- Lifts one corner of a palm-sized quadcopter, turning anticlockwise seen from above.
- Datum: the motor's top face, on its axis.
- Shaft: steel, 0.8 mm across, end at 4.8 mm.
- Motor housing: its roof has a 4 mm hole round the shaft and its top is at 1.15 mm. The body under the blade tips rises to 2.1 mm.
- Neighbouring propellers of the same size turn on axes 34 mm away; keep at least 2 mm between discs.
- Nothing above 12 mm.
- Thrust: 0.045 N in hover at about 35,000 rpm, and 0.1 N at most, at 50,000 rpm.
- Motor torque: 0.15 mN m rated, 0.30 peak.
- The owner pushes it on by thumb, with up to 15 N, and it must not rub on the motor.
- White; 200,000 a year.

Torque limits the diameter: for the same thrust, a larger disc of the same shape needs more of it. I settle on 30.1 mm, which leaves 3.9 mm to the next disc. The estimated hover torque, 0.145 mN m, is close to the rating and needs a test.

Thin blades save torque, so I mould in nylon, which fills a thinner blade than polypropylene. The blade goes from about 0.65 mm thick at the hub to just under 0.6 mm at mid-span and 0.3 mm at the tip, with a cambered section and 18 mm pitch eased toward the hub. Beyond about 5 mm from the axis it is under 0.6 mm, the usual least wall in nylon, so filling it out to the tip needs a moulding trial. At 50,000 rpm each 0.028 g blade pulls with about 6 N; over 1.7 mm² at the hub that is 3.5 MPa.

The 3.3 mm hub narrows to 3.2 mm at its foot, and clears the housing hole by 0.4 mm. Its blind bore is 4.1 mm deep, so the shaft's end stops it 0.7 mm above the motor. Three flat lands in the bore crush by 0.045 mm to grip.

CAD program (CadQuery, mm):

```python
"""Propeller CCW. z = 0 is the hub's underside, 0.7 mm above the motor's top face; MOTOR_Z, MOTOR_TOP and PROP_Z are heights above the ground the aircraft stands on."""

import math
import cadquery as cq

DRAFT = 1
MOTOR_L = 12
MOTOR_Z = 5.7
MOTOR_TOP = MOTOR_Z + MOTOR_L
SHAFT_D, SHAFT_OUT = 0.8, 4.8
PROP_Z, HUB_R, HUB_H, HUB_ROUND = 18.4, 1.65, 6.6, 1.15
PROP_BORE, LAND_GRIP, BORE_LEAD = 0.85, 0.045, 0.4  # three lands in the bore crush on the shaft
BORE_DEPTH = MOTOR_TOP + SHAFT_OUT - PROP_Z  # the shaft's end stops the hub clear of the can
DIMPLE_D, DIMPLE_DEPTH = 0.5, 1.5
BLADE_Z, BLADE_PITCH, BLADE_EASE, BLADE_CAMBER = 4.1, 18, 4.5, 0.05
BLADE = [  # radius, chord in plan, greatest thickness measured upright; square to the blade it is under 0.6, the usual least wall in nylon, beyond about radius 5
    (0.9, 2.4, 0.8), (2.4, 3.15, 0.7), (4.5, 3.9, 0.65), (7, 4.3, 0.6), (9.3, 4.3, 0.6), (11.5, 3.9, 0.58), (13.2, 3.2, 0.5), (14.2, 2.45, 0.42), (14.7, 1.85, 0.36), (15.05, 1.1, 0.3),
]
AEROFOIL = [(0.04, 0.62), (0.13, 0.92), (0.3, 0.97), (0.5, 0.9), (0.75, 0.62), (1, 0)]  # share of the chord behind the nose, share of the thickness
TRAILING_T = 0.22


def turned(points):
    """A ring or plug about z from its half section (r, z)."""
    return cq.Workplane("XZ").polyline(points).close().revolve(360, (0, 0), (0, 1))


def pin(d, z0, z1, taper=DRAFT):
    """A round pin that has its size at z0 and narrows toward z1."""
    return turned([(0, z0), (d / 2, z0), (d / 2 - abs(z1 - z0) * math.tan(math.radians(taper)), z1), (0, z1)])


def blade_rise(r):
    """How much the blade rises for each mm toward its leading edge: constant pitch, eased off toward the hub."""
    return BLADE_PITCH / (2 * math.pi * math.hypot(r, BLADE_EASE))


def blade_section(r, chord, thickness, hand):
    """A thin cambered aerofoil with a round nose and a fine trailing edge."""

    def skin(behind, share, side):
        ahead, camber = chord * (0.5 - behind), 4 * BLADE_CAMBER * chord * behind * (1 - behind)
        return cq.Vector(r, hand * ahead, BLADE_Z + blade_rise(r) * ahead + camber + side * (share * thickness + TRAILING_T * behind**2) / 2)

    stations = [*[(*row, -1) for row in reversed(AEROFOIL)], (0, 0, 0), *[(*row, 1) for row in AEROFOIL]]
    points = [skin(*station) for station in stations]
    outline = cq.Edge.makeSpline(points, parameters=[side * math.sqrt(behind) for behind, _, side in stations])
    return cq.Wire.assembleEdges([outline, cq.Edge.makeLine(points[-1], points[0])])


hand = 1

blade = cq.Workplane(obj=cq.Solid.makeLoft([blade_section(*row, hand) for row in BLADE]))
hub = (
    cq.Workplane("XZ")
    .moveTo(0, 0)
    .lineTo(HUB_R - 0.06, 0)
    .lineTo(HUB_R, BLADE_Z - 1.2)
    .lineTo(HUB_R, HUB_H - HUB_ROUND)
    .tangentArcPoint((-HUB_ROUND, HUB_ROUND), relative=True)
    .lineTo(0, HUB_H)
    .close()
    .revolve(360, (0, 0), (0, 1))
)
bore = (
    cq.Workplane("XY")
    .circle(PROP_BORE / 2)
    .extrude(BORE_DEPTH)
    .intersect(cq.Workplane("XY").polygon(3, 4 * (SHAFT_D / 2 - LAND_GRIP)).extrude(BORE_DEPTH))
)
propeller = (
    hub.union(blade)
    .union(blade.rotate((0, 0, 0), (0, 0, 1), 180))
    .cut(bore)
    .cut(turned([(0, 0), (PROP_BORE / 2 + 0.2, 0), (SHAFT_D / 2 - 2 * LAND_GRIP, BORE_LEAD), (0, BORE_LEAD)]))
    .cut(pin(DIMPLE_D, HUB_H, HUB_H - DIMPLE_DEPTH))
)

result = propeller
```
